Our helicopter's rotor hub rocks on a cross bolt through the mast, up to 7.5 degrees each way, 13 times a second. The bolt itself mustn't wear, so each side needs a journal round it that the hub's bush can run on.

Measured from the mast's axis along the bolt: the mast has a flat at 16 mm, 14 mm wide and reaching 18 mm above and below the bolt. The bush is PTFE-lined, bore 25, with a 35 mm flange whose face is at 17.5; it ends at 39, flush with the hub. Outside that, an M12 washer, 24 mm wide, and a nut clamp everything to the mast. The bolt's shank is 15.98 mm. Drive torque and lift put 9.5 kN across each journal. It sits in rain and dust; 160 a year.

The nut must clamp the journal hard to the mast and leave the hub free. So the sleeve runs from the flat at 16 mm to 39.5, half a millimetre past the hub, and the washer never touches the hub.

Its outside is 24.96 mm, a sliding fit in the 25 mm bush. Spread over 20 mm of length, 9.5 kN presses on the lining with 19 MPa.

At the mast it has a thin collar, 34 mm across. The flat is narrower than the bolt hole, so the sleeve can only bear above and below it, and the collar gives it more to stand on. The collar's face, at 17.45, also locates the hub sideways, with 0.05 mm of play to the bush's flange.

PTFE wants a hard, smooth partner that doesn't rust: 420 stainless, hardened. It is turned and bored in one chucking, then ground, with a 16.04 mm bore for the bolt.

CAD program (CadQuery, mm):

```python
"""Teeter sleeve. The origin lies on the mast's axis."""

import cadquery as cq

SLIP = 0.04
HUB_W = 78
WINDOW = (51, 38, 8.5)
MAST_FLATS = 32
TEETER_BOLT_D = 16
TEETER_BUSH = (25, 28, 21.5, 35, 1.5)  # lined with PTFE: bore, outside, length, flange and its thickness

TEETER_STACK, SLEEVE_SEAT = HUB_W / 2 + 0.5, TEETER_BUSH[0] - SLIP
SLEEVE_FACE = WINDOW[1] / 2 - TEETER_BUSH[4] - 0.05

flange = (
    cq.Workplane("XY", origin=(0, 0, MAST_FLATS / 2))
    .circle(TEETER_BUSH[3] / 2 - 0.5)
    .extrude(SLEEVE_FACE - MAST_FLATS / 2)
)
seat = (
    cq.Workplane("XY", origin=(0, 0, MAST_FLATS / 2))
    .circle(SLEEVE_SEAT / 2)
    .extrude(TEETER_STACK - MAST_FLATS / 2)
)

result = (
    flange.union(seat)
    .faces(">Z")
    .workplane()
    .hole(TEETER_BOLT_D + 0.04)
    .faces(">Z")
    .edges()
    .chamfer(0.5)
    .faces("<Z")
    .edges(cq.selectors.RadiusNthSelector(0))
    .chamfer(0.5)
)
```
